A hand lever must loosen a battery's service plug in its contacts and open an interlock first. Datum: pivot axis, along x; lever down, z up, mm.

- Plug: 24 wide, bosses to x ±14.8, pivot pin 4. Top at z 6, front at y -10.5; both can serve as stops.
- Socket: two fixed pins of 4 at z -11, ending at x ±17.8. A 90° swing must raise the plug 6. Front face at y -13.5. Behind, below z -8, its cable box begins at y 22.
- Interlock: a brass U, strip 4 x 0.61, to be held at z -23.5. Crosspiece at y -21.25, blades at x ±4 pointing back to y -16. Their receptacle stands on the socket's front and needs room: a head within x ±8, z -25.5 to -19, out to y -19.6; from there its underside slants back to a neck, out to y -14.75 below z -28.5; below z -33.5 a body out to y -23.4.
- Latch: a barb at the left catches a front edge at x -13, y -22.5, between z -30 and -23.

The contacts hold with about 18 N. A thumb may push the lower end back with 75 N. Must not feed a fire. 200,000 a year.

Two cheeks straddle the plug, and a paddle in front joins them. In each cheek a curved slot, 4.6 mm wide, runs on the socket's pin. It starts 11 mm from the pivot and ends 17 mm from it, so a 90° swing lifts the plug by the difference, 6 mm. The paddle's tip travels about 60 mm meanwhile, which makes the pull light.

An open slot would let the hook's tip bend away, so a tie bridges each mouth, and the hook, below each slot, is 3.7 mm thick where the cheek above it is 2.5.

The paddle is 26 mm wide and 2.5 mm thick; its left edge serves the latch. Ribs on its back reach to the socket's front, so a thumb's 75 N goes into the socket and not into the pivot. With two cross ribs they box in the brass jumper, which is moulded into the paddle. The bridge stops on the plug's front when down and on its top when up. Flame-retardant PBT with glass is stiff enough for the slots; slides form them.

CAD program (FreeCAD, mm):

```python
"""Plug lever. Eccentric slots in its cheeks run on the socket's pins and loosen the plug in its contacts. A tie across each slot's mouth holds the hook's tip."""

import math
import FreeCAD as App
import Part
from FreeCAD import Vector

SIDES = (-1, 1)
DRAFT = 1
WALL = 2
ROOT = 0.8
THIN_ROOT = 0.5
PLUG_HALF_Y = 10.5
PLUG_TOP = 6
WELL_HALF_Y = 13.5
HOOK_R, HOOK_PIN, PIVOT_D, CHEEK_X, CHEEK_T, HOOK_T = 11, 4, 4, 15.3, 2.5, 3.7
CAM_LIFT = 6
CAM_OFFSET = CAM_LIFT + CAM_LIFT ** 2 / (2 * HOOK_R)
CAM_ARC = math.degrees(math.atan2(HOOK_R + CAM_LIFT, CAM_OFFSET))
PADDLE_Y = -20
PADDLE_TIP = -32
PADDLE_HALF, PADDLE_FRONT, LEVER_TOP, PADDLE_RIB_X, PADDLE_RIB_H = 13, PADDLE_Y - 2.5, PLUG_TOP + 3.5, 10.5, 1.5
PADDLE_RIBS = [(0, 2.5, 2 * PADDLE_HALF, 1.4), (0, -13, 20, 1.4), (0, PADDLE_TIP + 1.7, 20, 1.4),  # x, z, width, height
               *((k * PADDLE_RIB_X, PADDLE_TIP / 2 + 1.5, 1.4, 1 - PADDLE_TIP) for k in (-1, 0, 1))]
BACK_RIB, SILL_H = 1.8, 5  # ribs stiffen the paddle and bear on the socket under a thumb; with two sills they box the jumper in
SILLS = (PADDLE_TIP + 1.9, -17)
PADDLE_SLOTS, FINGER_LIP = [(s * 7.8, PADDLE_TIP + 4.5, 3, 2, 0.6) for s in SIDES], 2.5
CHEEK_BACK, TIE_FROM, TIE_T, CAM_SLOT = 23, 18.5, 2.3, HOOK_PIN + 0.6
JUMPER_X, JUMPER_Y, JUMPER_Z = 4, (PADDLE_Y + PADDLE_FRONT) / 2, -23.5
JUMPER_W, JUMPER_T, JUMPER_TIP = 4, 0.61, PADDLE_Y + 4


def outline(points, plane):
    """A face through corners (u, v) or (u, v, radius)."""
    corners = []
    for before, here, after in zip([points[-1], *points], points, [*points[1:], points[0]]):
        p = plane(*here[:2])
        if len(here) == 2:
            corners.append([p])
            continue
        radius = here[2]
        a = (plane(*before[:2]) - p).normalize()
        b = (plane(*after[:2]) - p).normalize()
        half = a.getAngle(b) / 2
        back = radius / math.tan(half)
        middle = p + (a + b).normalize() * (radius / math.sin(half) - radius)
        corners.append([p + a * back, middle, p + b * back])
    edges = []
    for corner, following in zip(corners, [*corners[1:], corners[0]]):
        if len(corner) == 3:
            edges.append(Part.Arc(*corner).toShape())
        edges.append(Part.LineSegment(corner[-1], following[0]).toShape())
    return Part.Face(Part.Wire(edges))


def box(u0, u1, v0, v1, radius=0):
    return [(u, v, radius) if radius else (u, v) for u, v in ((u0, v0), (u1, v0), (u1, v1), (u0, v1))]


def about(u, v, width, length, radius=0):
    return box(u - width / 2, u + width / 2, v - length / 2, v + length / 2, radius)


def side(y, z):
    return Vector(0, y, z)


def at_y(y):
    return lambda x, z: Vector(x, y, z)


def at_z(z):
    return lambda x, y: Vector(x, y, z)


def across(face, reach):
    """A side view's face, extruded to both sides."""
    return face.translated(Vector(-reach, 0, 0)).extrude(Vector(2 * reach, 0, 0))


def back_rib(x0, x1, z0, z1, height):
    """A rib with draft on the paddle's back."""
    d = height * math.tan(math.radians(DRAFT))
    return Part.makeWedge(x0, PADDLE_Y, z0, z0 + d, x0 + d, x1, PADDLE_Y + height, z1, z1 - d, x1 - d)


def inside_corners(part, where):
    """Its sharp hollow edges, of those with their centres where asked."""
    solid, corners = part.Solids[0], []
    for edge in part.Edges:
        p = edge.CenterOfMass
        if not where(p):
            continue
        faces = part.ancestorsOfType(edge, Part.Face)
        if len(faces) != 2:
            continue
        a, b = [face.normalAt(*face.Surface.parameter(p)) for face in faces]
        if a.cross(b).Length < 0.2:
            continue
        # material fills three of the four quarters around a hollow edge
        if sum(solid.isInside(p + (a * i + b * j) * 0.01, 1e-6, False) for i in SIDES for j in SIDES) == 3:
            corners.append(edge)
    return corners


def make_interlock_jumper():  # two short knife blades, which swing into their contacts edge first
    inner, back = JUMPER_X - JUMPER_T / 2, JUMPER_Y + JUMPER_T / 2
    far, front = inner + JUMPER_T, back - JUMPER_T
    plan = [(-inner, JUMPER_TIP), (-inner, back, JUMPER_T), (inner, back, JUMPER_T), (inner, JUMPER_TIP),
            (far, JUMPER_TIP), (far, front, 2 * JUMPER_T), (-far, front, 2 * JUMPER_T), (-far, JUMPER_TIP)]
    jumper = outline(plan, at_z(JUMPER_Z - JUMPER_W / 2)).extrude(Vector(0, 0, JUMPER_W))
    tips = [e for e in jumper.Edges if abs(e.CenterOfMass.y - JUMPER_TIP) < 1e-3
            and abs(e.CenterOfMass.z - JUMPER_Z) > JUMPER_W / 2 - 1e-3]
    return jumper.makeFillet(1.2, tips)


def lever_gap():
    """The room between the lever's cheeks, which widens toward the back."""
    plan = [(CHEEK_X - 0.4, PADDLE_FRONT - 2), (CHEEK_X, CHEEK_BACK + 1)]
    return outline([*plan, *((-x, y) for x, y in plan[::-1])], at_z(-50)).extrude(Vector(0, 0, 100))


def cam_slots():
    """The ways of the socket's two pins, as far as the ties."""
    def point(radius, angle, ahead=0):
        c, s = math.cos(math.radians(angle)), math.sin(math.radians(angle))
        return Vector(0, radius * c - ahead * s, CAM_OFFSET + radius * s + ahead * c)

    radius, half = HOOK_R + CAM_OFFSET, CAM_SLOT / 2
    start, end = -91, -91 + CAM_ARC + 2
    middle = (start + end) / 2
    low, high = radius + half, radius - half
    arcs = [Part.Arc(point(low, start), point(low, middle), point(low, end)),
            Part.Arc(point(low, end), point(radius, end, half), point(high, end)),
            Part.Arc(point(high, end), point(high, middle), point(high, start)),
            Part.Arc(point(high, start), point(radius, start, -half), point(low, start))]
    slots = across(Part.Face(Part.Wire([arc.toShape() for arc in arcs])), CHEEK_X + HOOK_T)
    slots = slots.fuse(across(outline(about(TIE_FROM, 0, HOOK_PIN, CAM_SLOT + 0.6), side), CHEEK_X + HOOK_T))
    return slots.common(Part.makeBox(100, 50 + TIE_FROM, 100, Vector(-50, -50, -50)))


def cam_mouths():
    """The pins come in under the ties"""
    width, height, end = 2 * (CHEEK_X + CHEEK_T + 0.3), CAM_SLOT + 0.6, CHEEK_BACK + 1
    d = (end - TIE_FROM) * math.tan(math.radians(DRAFT))
    return Part.makeLoft([outline(about(0, 0, width, height, ROOT), at_y(TIE_FROM)).OuterWire,
                          outline(about(0, 0, width + 2 * d, height + 2 * d, ROOT + d), at_y(end)).OuterWire], True, True)


outer, top, bottom = CHEEK_X + CHEEK_T, LEVER_TOP, -19.5
cheek = outline([(PADDLE_FRONT, top, 2), (0, top, 8), (CHEEK_BACK - 0.5, 6.5, 3), (CHEEK_BACK, -3.5, 3), (17.5, -14, 12), (8, bottom, 10),
                 (-9, bottom, 8), (PADDLE_FRONT, -5, 2)], side)
hook = [(CHEEK_BACK, 0), (CHEEK_BACK, bottom), (0, bottom), (0, -HOOK_R), (9, -9), (HOOK_R + CAM_LIFT, 0)]
lever = across(cheek, outer)
for plan, reach in ((hook, CHEEK_X + HOOK_T), (box(TIE_FROM, CHEEK_BACK, -9, top), outer + 0.3 + TIE_T)):
    lever = lever.fuse(across(cheek.common(outline(plan, side)).Faces[0], reach))
for room in (lever_gap(), cam_slots(), cam_mouths()):
    lever = lever.cut(room)

pieces = [outline(box(-PADDLE_HALF, PADDLE_HALF, PADDLE_TIP, 0, 1.5), at_y(PADDLE_Y)).extrude(Vector(0, PADDLE_FRONT - PADDLE_Y, 0))]
# The bridge has a lip for the finger; its back stops on the plug's top, its rib on the plug's front
lip = PADDLE_FRONT - FINGER_LIP
bridge = [(PADDLE_FRONT, -4), (PADDLE_FRONT, top - WALL, ROOT), (lip, top - WALL + 0.1), (lip, top - 0.2),
          (JUMPER_Y, top - 0.1), (-PLUG_TOP, top - 0.3), (-PLUG_TOP, top - WALL), (PADDLE_Y, top - WALL - 0.1),
          (PADDLE_Y, -1.9), (0.08 - PLUG_HALF_Y, -2), (0.08 - PLUG_HALF_Y, -3.9)]
pieces.append(across(outline(bridge, side), CHEEK_X))
pieces += [outline(about(*rib), at_y(PADDLE_FRONT)).extrude(Vector(0, -PADDLE_RIB_H, 0)) for rib in PADDLE_RIBS]
for x, start in ((-PADDLE_RIB_X, SILLS[0]), (0, SILLS[1]), (PADDLE_RIB_X, SILLS[0])):
    pieces.append(back_rib(x - BACK_RIB / 2, x + BACK_RIB / 2, start - BACK_RIB / 2, -3, -PADDLE_Y - WELL_HALF_Y))
pieces += [back_rib(-PADDLE_RIB_X, PADDLE_RIB_X, z - BACK_RIB / 2, z + BACK_RIB / 2, SILL_H) for z in SILLS]
for piece in pieces:
    lever = lever.fuse(piece)
lever = lever.removeSplitter()


def behind(p):
    return PADDLE_FRONT + THIN_ROOT <= p.y <= -PLUG_TOP and PADDLE_TIP <= p.z <= top - WALL


# Thin roots around the ribs under the bridge, full ones inside the bridge and along the cheeks
lever = lever.makeFillet(THIN_ROOT, inside_corners(
    lever, lambda p: behind(p) and abs(p.x) < PADDLE_HALF - 1 and p.z < -3))
lever = lever.makeFillet(ROOT, inside_corners(
    lever, lambda p: behind(p) and abs(p.x) < CHEEK_X and (abs(p.x) > PADDLE_HALF + 1 or p.z > -3)))

for slot in PADDLE_SLOTS:
    lever = lever.cut(outline(about(*slot), at_y(PADDLE_FRONT)).extrude(Vector(0, SILL_H, 0)))
lever = lever.cut(Part.makeCylinder((PIVOT_D + 0.2) / 2, 2 * outer, Vector(-outer, 0, 0), Vector(1, 0, 0)))
lever = lever.cut(make_interlock_jumper())

result = lever
Part.show(result)
```
